- Job: a ring that is squeezed lengthwise until it swells and shuts a 387 mm pipe.
- It sits on a smooth steel mandrel, 270 mm across, with a chamfered end to slide over.
- Steel rims, 360 mm across, press on both ends; their edges have 3 mm chamfers. Nothing may stand beyond 360 mm while the tool travels.
- Up to 70 mm of length is free for it. The drive can shorten it by 22 mm.
- At each outer corner it carries a bought anti-extrusion spring in a rubber jacket, 17 x 17 mm in section, with its inner corner rounded to 8 mm. The jackets are bonded in.
- Pressure in the set ring: about twice the line's, so 136 bar on a 70 bar job.
- Hydrocarbons and seawater, for months.
- Twelve a year.

Rubber keeps its volume, so the length follows from the gap. The section grows from 44,500 mm² at 360 mm across to 60,400 mm² at 387. A ring 66 mm long then shortens to 49 mm, a squeeze of 17 mm. The springs add to that: set, each lies between a rim's chamfer and the pipe, with about 48 mm² of its section out past the end of the ring. The two take 2 x 48 x π x 370 = 112,000 mm³ out with them, or 2 mm more of length. So the ring fills the pipe at 47 mm, a squeeze of 19 mm, and the drive's 22 leaves 3 mm over to build pressure.

I choose nitrile, in its hydrogenated grade, for oil and long service. Twelve rings a year do not justify a mould of their own, so each is machined from a cured sleeve.

The bore is 270 mm, the same as the mandrel; 2 mm chamfers at both ends help it on. A bore of 268 mm would hug the mandrel, but the stretch would swell the outside too: the ring would then stand √(360² + 270² - 268²) = 361.5 mm across, 1.5 mm over the limit for travel. Unstretched, it stays at 360 mm, and the squeeze presses it onto the mandrel. Each outer corner has a 17 mm step for the spring. The step's root is rounded to 8 mm, as the jacket is, because a sharp corner would start a tear when the rubber swells. Between the two steps lies 32 mm of plain rubber, of which about 22 mm remains between the springs to meet the pipe when the ring is set.

The model, in CadQuery:

```python
"""Main seal."""

import cadquery as cq

BACKING_D = 360
SEAL_W = 66
MANDREL_D = 270
SEAL_D = BACKING_D  # drawn free: the squeeze swells it to the bore
SEAL_BORE, SEAL_LEAD_IN = MANDREL_D, 2  # not stretched: that would swell the outside past the rims
GARTER_D, GARTER_CORNER = 17, 8

garter = (
    cq.Workplane("XZ")
    .placeSketch(
        cq.Sketch()
        .rect(2 * GARTER_D, 2 * GARTER_D)
        .vertices()
        .fillet(GARTER_CORNER)
        .moved(cq.Location((SEAL_D / 2, 0, 0)))
    )
    .revolve(360, (0, 0, 0), (0, 1, 0))
)

seal = (
    cq.Workplane("XY")
    .circle(SEAL_D / 2)
    .circle(SEAL_BORE / 2)
    .extrude(SEAL_W)
    .edges("%CIRCLE")
    .edges(cq.selectors.RadiusNthSelector(0))
    .chamfer(SEAL_LEAD_IN)
    .cut(garter)
    .cut(garter.translate((0, 0, SEAL_W)))
)

result = seal
```
